- Lets air into a bottle while someone drinks, and is shut by a peg when the cover closes.
- Datum: top of the lid's deck; mm.
- Deck: 2.2 thick, with a 5 mm hole. Room round the hole: 11 across above, 8 across below.
- Peg in the cover: flat end, 3 across, stopping at 2.45 above the deck.
- The cover's hinge is 14 behind the hole. The mouthpiece opens at 2.9° of cover travel; the air hole has to open before that.
- It must seal round the deck's hole and not fall out when washed.
- Water, cold drinks, up to 45 °C.
- One per bottle, 200,000 bottles a year.

It has to seal on the deck and under the peg, and go in without tools, so it is one compression-moulded piece of silicone, 40 Shore A.

The flange is 8 mm across and 3 mm high. The peg therefore sinks in by 0.55 mm, and with the hinge 14 mm away it lets go at 0.55/14 rad = 2.3°, ahead of the mouthpiece.

A 1.3 mm hole passes the air and leaves the 3 mm peg a sealing land 0.85 mm wide all round. Below the flange the hole widens to 3 mm, so the stem can fold inward as it is pushed through the deck.

The stem is 5.4 mm in the 5 mm hole and seals by that squeeze. A 6.6 mm barb snaps out directly under the deck, and its tapered end leads it in.

The part in CadQuery (millimetres):

```python
"""Vent grommet."""

import cadquery as cq

DECK_T = 2.2
VENT_D = 1.3
GROMMET_D, GROMMET_T, STEM_D, STEM_BORE_D, GROMMET_BARB_D = 8, 3, 5.4, 3, 6.6


def turned(*outline):
    return cq.Workplane("XZ").polyline(outline).close().revolve(360, (0, 0, 0), (0, 1, 0))


vent, bore, stem, head, flange = (d / 2 for d in (VENT_D, STEM_BORE_D, STEM_D, GROMMET_BARB_D, GROMMET_D))

result = turned((bore, -DECK_T - 2), (stem - 0.4, -DECK_T - 2), (head, -DECK_T - 0.5), (head, -DECK_T), (stem, -DECK_T), (stem, 0),
                (flange, 0), (flange, GROMMET_T - 0.6), (flange - 0.6, GROMMET_T), (vent, GROMMET_T), (vent, 0), (bore, vent - bore))
```
